A joint drive of a walking-assist frame has an open bore in its rear cover, and grease must not come out of it. This part lines the mouth and holds a 10 x 14 x 3 lip seal on the end of the hollow output shaft. Depths run inward from the cover's outer face. The cover has a 16 H7 hole, 4 mm deep, widening behind to 19 mm. From 6 to 24.5 mm the part stands inside the motor's rotor, whose hollow is 17.5 mm wide, closes in at its bottom and spins at up to 6,000 rpm. The output shaft, 10 mm across, ends at 19.5 mm and turns at 60 rpm at most; the seal must run on it between 20.5 and 23.5 mm. The part stands still and must not work loose or touch the rotor. The mouth sees sweat and dust. We make twenty a year.

The part has to be a thin tube between a seal and a fast rotor. I make it 16.5 mm outside, which leaves 0.5 mm to the rotor all round, and end it at 24 mm, 0.5 mm short of the rotor's step. Round the 14 mm seal seat the wall is then 1.25 mm.

Such a wall wants a stiff metal that stands up to sweat, so it is turned from 303 stainless steel, which cuts cleanly. The sulphur that makes it do so also lets salt pit it sooner than 304, so the mouth is to be wiped dry after use. The seal's end is made first, then the mouth.

The outer end is 16.04 mm, a press fit in the cover. An 18.5 mm collar, 1 mm thick, meets the cover's inner side, so the liner goes in from inside and cannot come out through the mouth. The seal sits against a step of 10.5 mm bore, which clears the shaft. Beyond the shaft's end the bore opens to 13.5 mm.

The model, in CadQuery:

```python
"""Bore liner. The bore's mouth. It reaches into the rotor, and holds the seal on the hollow shaft's end.

Z is the axis and points outward. The cover's outer face lies at z = 48, so a depth from it is 48 - z.
"""

import cadquery as cq

TIGHT = 0.02
LEAD_IN = 0.4
MOUTH_D = 13.5
OUTPUT_Z = -18
COVER_Z = 48
TUBE_D = 10
TUBE_Z = (OUTPUT_Z, 28.5)
LINER_D, LINER_SEAT, LINER_Z, COLLAR_D, COLLAR_Z = 16.5, 16, 24, 18.5, (43, 44)
REAR_SEAL_D = 14
REAR_SEAL_Z = 27.5


def chamfered(corners):
    """(diameter, z) or (diameter, z, chamfer) corners as (radius, z) points."""
    points = [cq.Vector(c[0] / 2, c[1]) for c in corners]
    out = []
    for k, (corner, p) in enumerate(zip(corners, points)):
        if len(corner) > 2:
            out += [p + (points[n % len(points)] - p).normalized() * corner[2] for n in (k - 1, k + 1)]
        else:
            out.append(p)
    return [(p.x, p.y) for p in out]


LINER_OUTSIDE = [
    (LINER_D, LINER_Z, 0.3),
    (LINER_D, COLLAR_Z[0]),
    *[(COLLAR_D, z) for z in COLLAR_Z],
    (LINER_SEAT + 2 * TIGHT, COLLAR_Z[1]),
    (LINER_SEAT + 2 * TIGHT, COVER_Z, 0.3),
]
LINER_INSIDE = [
    (REAR_SEAL_D, LINER_Z, LEAD_IN),
    (REAR_SEAL_D, REAR_SEAL_Z),
    (TUBE_D + 0.5, REAR_SEAL_Z),
    (TUBE_D + 0.5, TUBE_Z[1]),
    (MOUTH_D, TUBE_Z[1] + 1),
    (MOUTH_D, COVER_Z, LEAD_IN),
]

liner = (
    cq.Workplane("XZ")
    .polyline(chamfered(LINER_OUTSIDE + LINER_INSIDE[::-1]))
    .close()
    .revolve(360, (0, 0, 0), (0, 1, 0))
)

result = liner
```
